We need a mount for a small servo motor that drives a toothed belt inside a robot's forearm. The motor must be able to move about 3 mm either way along the belt to tension it, then stay put.

The motor is 40 mm square and weighs 0.7 kg. It hangs through a window 63 long and 46 high in the forearm's side, its flange level with the side face. That face is the datum. The motor has a 30 mm pilot, 2.5 high, and two M4 threads opposite each other on a 46 mm circle, on one diagonal. The forearm has four M4 threads at ±18 mm along the belt and ±29 mm across it from the motor's middle position. The belt's near edge runs 7.2 mm out from the face and passes over one of the motor's screws. Belt pull is up to 120 N. The space is closed and oil-free. Two per robot, 600 a year.

Motor flange and forearm face are level, so one flat plate across both will do. It is laser-cut from 3 mm DC01 sheet and zinc-plated.

Three millimetres takes the whole 2.5 mm pilot in a 30.3 mm hole. It also keeps the motor's screws low: a button head 2.2 mm high ends at 5.2 mm, 2 mm under the belt's edge.

The plate is 60 by 69 mm, so it laps the window by 11.5 mm above and below. Four slots, 10 mm long and 4.5 wide, lie along the belt. An M4 screw can move 3 mm either way in them. Drawn to 3 kN each, the four screws hold 4 × 3,000 × 0.15 = 1,800 N by friction, far above the belt's 120 N. Each needs a plain M4 washer, 9 mm across. Over the slot a bare cap head bears on only about 7 mm², and 3,000 / 7 = 430 MPa would dent the soft sheet; the washer bears on 25 mm², at 120 MPa.

The motor uses two screws, but the plate has four holes on the 46 mm circle. It therefore fits whichever way it is turned over, and one piece serves both motors of a robot.

CAD program (CadQuery, mm):

```python
"""Motor plate."""

import cadquery as cq

CLEARANCE = {3: 3.4, 4: 4.5, 5: 5.5, 6: 6.6, 8: 9, 10: 11, 16: 18}
SMALL_PILOT = 30
SMALL_CIRCLE = 46

PLATE_SPOTS = [(x, y) for x in (-18, 18) for y in (-29, 29)]

MOTOR_PLATE_T = 3


def motor_plate_flat():
    """Its slots let the belt be tensioned"""
    return (
        cq.Sketch()
        .rect(60, 69)
        .vertices()
        .fillet(4)
        .reset()
        .push(PLATE_SPOTS)
        .slot(10 - CLEARANCE[4], CLEARANCE[4], mode="s")
        .reset()
        .push([(0, 0)])
        .circle((SMALL_PILOT + 0.3) / 2, mode="s")
        .reset()
        .parray(SMALL_CIRCLE / 2, 45, 360, 4)
        .circle(CLEARANCE[4] / 2, mode="s")
        .reset()
    )


result = cq.Workplane("XY").placeSketch(motor_plate_flat()).extrude(MOTOR_PLATE_T)
```
